Each brush roller half of a pool robot turns on a fixed 8 mm stainless axle, at 50 rpm. At its outer end it needs a replaceable bearing, which we ask you to design.

The bearing sits in the plastic end wheel. The wheel's bore is 12.0 mm at the mouth, narrows evenly to 11.64 mm, and is 14 mm deep. The wheel's end face and the fixed side plate beyond it are 1.5 mm apart, and the two must never rub.

The drive track runs on the wheel, centred near the inner end of that bore. When the other brush on that track jams, both runs of the track pull on this wheel, together with up to 440 N, at right angles to the axle.

It works flooded with chlorinated or salt water, with fine sand about, and can't be greased. Four per robot makes 24,000 a year.

Water is the only lubricant, and steel balls would rust, so this is a plain bearing. Acetal slides well on stainless steel, hardly swells in water and moulds accurately in such a small piece.

The bore is 8.2 mm at its inner end, 0.2 mm over the axle, and widens slightly outward for draft. Once worn in over its 13.4 mm, it bears 440 / (8 × 13.4) = 4.1 MPa on average while the track is jammed, and when it turns it slides at only 0.02 m/s.

The outside tapers with the wheel's bore and is about 0.08 mm larger all along. It presses in evenly and can be driven out again. The leading end is chamfered.

A flange, 17 mm across and 1.2 mm thick, stops it at the wheel's face. It leaves 0.3 mm to the side plate, so the bush touches the plate and the wheel never does. The side plate also keeps the bush from working out.

The part in FreeCAD (millimetres):

```python
"""Bush. x runs outward along the axle from the robot's middle; the wheel's end face is at x = 193.5."""

import FreeCAD as App
import Part
from FreeCAD import Vector

AXLE_D = 8
BUSH_D = 12
BUSH_L = 14
TRACK_X1 = 193


def turned(profile):
    """A profile of (radius, place along the axis) revolved about the x axis."""
    points = [Vector(place, 0, radius) for radius, place in profile]
    face = Part.Face(Part.makePolygon(points + points[:1]))
    return face.revolve(Vector(0, 0, 0), Vector(1, 0, 0), 360)


x, r, bore = TRACK_X1 + 0.5, BUSH_D / 2 + 0.04, (AXLE_D + 0.2) / 2
bush = turned([
    (bore + 0.4, x - BUSH_L + 1),
    (r - 0.6, x - BUSH_L + 1),
    (r - 0.16, x - BUSH_L + 1.5),
    (r, x),
    (8.5, x),
    (8.5, x + 1.2),
    (bore + 0.5, x + 1.2),
    (bore + 0.14, x + 0.8),
    (bore, x - BUSH_L + 1.4),
])

result = bush
Part.show(result)
```
